Design the loose plate that supports the work on the bed of a 10 t press. Each press has a pair, used face to face, side by side or singly.

The bed offers two level steel strips, each 25 mm wide. Their inner edges are 72 mm apart and their outer edges 122 mm. The plate bridges them. Nothing locates it: the user slides it where the job needs it and lifts it off with one hand.

With the pair pushed together, a shaft of up to 50 mm must hang down between them while the bearing rests on top. The worst load is the full 98 kN from a 42 mm wide ram, on one plate alone. Volume is 4,000 plates a year.

One plate under the whole load settles this part. The strips' middles are 97 mm apart and the load is 42 mm wide, so the moment is 49 kN x 38 mm = 1.86 kNm.

For the shaft I cut a 90° vee, 40 mm deep, into one long edge. Two plates together leave a square opening with sides of about 57 mm. The vee leaves about 60 mm of the 100 mm width at mid-span. At 20 mm thick that is 4,000 mm³, so 466 MPa. Structural steel would yield; tempered 42CrMo4 holds 650 MPa.

The outline is laser-cut. The root of the vee has a 4 mm radius, because a sharp corner would sit at the most stressed section. The length of 160 mm overhangs the strips by 19 mm at each end, which gives a finger hold, and the plate weighs about 2.2 kg. An 8 mm radius notch sits in the same edge as the vee.

The part in build123d (millimetres):

```python
"""Press plate."""

from build123d import *

CORNER_R = 4
PRESS_PLATE_L, PRESS_PLATE_W, PRESS_PLATE_T = 160, 100, 20
VEE, NOTCH_R, NOTCH_Y = 40, 8, 58

with BuildPart() as plate:
    with BuildSketch() as outline:
        Rectangle(PRESS_PLATE_W, PRESS_PLATE_L, align=(Align.MIN, Align.CENTER))
        RegularPolygon(VEE, 4, mode=Mode.SUBTRACT)
        fillet([v for v in outline.vertices() if v.X > 1], CORNER_R)
        with Locations((0, -NOTCH_Y)):
            Circle(NOTCH_R, mode=Mode.SUBTRACT)
    extrude(amount=PRESS_PLATE_T)

result = plate.part
```
